- The robot's wheel axles run in flanged housings, bolted through the hull's 8 mm aluminium side. This part takes the screws inside the hull. At the end axles it must slide along with the housing when the chain is tightened.
- Datum: the axle's centre, x along the hull, z up.
- Housing: a 74 mm spigot reaches 8 mm past the hull's inner face. Four M8 screws stand at x ±26, z ±45, and end 11.4 mm past that face.
- Hull side: the spigot's opening is 74.4 mm high and up to 82.4 mm long; the screw slots are 9 mm high. The housing moves up to 4 mm either way from the opening's middle.
- A sprocket turns 17.5 mm from the inner face. The plates of its chain run as near as 13.7 mm to that face, and the ends of its pins 12.2 mm. On the clip's side of the connecting link the pins stand out up to 4.1 mm more.
- Load: full M8 clamping force, and up to 10 kN of chain pull along x. At the end axles a set screw outside the hull backs the housing's flange against this pull.
- 60 a year.

Four loose nuts could not be held behind a sprocket, so one plate carries all four threads and moves with the housing.

It is laser-cut from 8 mm S355 and tapped M8. Eight millimetres gives a thread as long as the screw's diameter, enough for full clamping force in steel, and leaves 9.5 mm to the sprocket, 5.7 mm to the chain's plates and 4.2 mm to its pins. The screws' ends clear the chain's plates by 2.3 mm, so longer screws must not be used. The connecting link's clip must face the hull's middle: on the other side its pins would pass the nut plate's corners with only 0.1 mm to spare.

The middle hole is 76 mm, 1 mm clear of the spigot all round. The plate can therefore never clamp on the spigot's end; all the force goes into the hull's side.

At 94 by 110 mm, the plate bears mainly on the bands above and below the spigot's opening, where the screws are. It still covers the opening's ends when the housing stands at either limit. About 10 mm of steel remains between each thread and the middle hole.

The part in build123d (millimetres):

```python
"""Nut plate. Slides with an axle housing, and clamps the hull's side against its flange; the housing's spigot passes through it, so that it bears on the hull alone."""

import math
from build123d import *

NUT_PLATE_T = 8
AXLE_HOUSING = (74, 126, (26, 45), 8)
CUT = Mode.SUBTRACT


def spot(axis, point, along):
    """The place of a point (y, z), (x, z) or (x, y) at a coordinate along x, y or z."""
    return Vector(*point[:"xyz".index(axis)], along, *point["xyz".index(axis):2])


def corners_of(a, b, centre=(0, 0)):
    return [(centre[0] + i * a, centre[1] + j * b) for i in (-1, 1) for j in (-1, 1)]


def outline(points):
    """A sketch through corners (u, v) or (u, v, radius)."""
    corners = [p[:2] for p in points]
    if sum(a[0] * b[1] - a[1] * b[0] for a, b in zip(corners, corners[1:] + corners[:1])) < 0:
        corners.reverse()
    with BuildSketch() as sketch:
        Polygon(*corners, align=None)
        for u, v, radius in [p for p in points if len(p) > 2 and p[2]]:
            fillet(sketch.vertices().sort_by_distance((u, v, 0))[0], radius)
    return sketch.sketch


def oblong(u0, u1, v0, v1, radius=0):
    return outline([(u0, v0, radius), (u1, v0, radius), (u1, v1, radius), (u0, v1, radius)])


def slab(axis, sketch, a, b, mode=Mode.ADD):
    """Extrudes a sketch along x, y or z, from a to b."""
    plane = {"x": Plane.YZ.offset(a), "y": Plane.XZ.offset(-a), "z": Plane.XY.offset(a)}[axis]
    extrude(plane * sketch, amount=abs(b - a), dir=spot(axis, (0, 0), math.copysign(1, b - a)), mode=mode)


def rounds(axis, points, d, a, b, mode=Mode.ADD):
    with Locations(*[Plane(spot(axis, p, (a + b) / 2), z_dir=spot(axis, (0, 0), 1)) for p in points]):
        Cylinder(d / 2, abs(b - a), mode=mode)


def holes(axis, points, d, a, b):
    rounds(axis, points, d, a, b, CUT)


O = [(0, 0)]

body, _, (across, up), _ = AXLE_HOUSING
with BuildPart() as plate:
    slab("y", oblong(-body / 2 - 10, body / 2 + 10, -up - 10, up + 10, 10), -NUT_PLATE_T / 2, NUT_PLATE_T / 2)
    holes("y", O, body + 2, -NUT_PLATE_T, NUT_PLATE_T)
    holes("y", corners_of(across, up), 8, -NUT_PLATE_T, NUT_PLATE_T)

result = plate.part
```
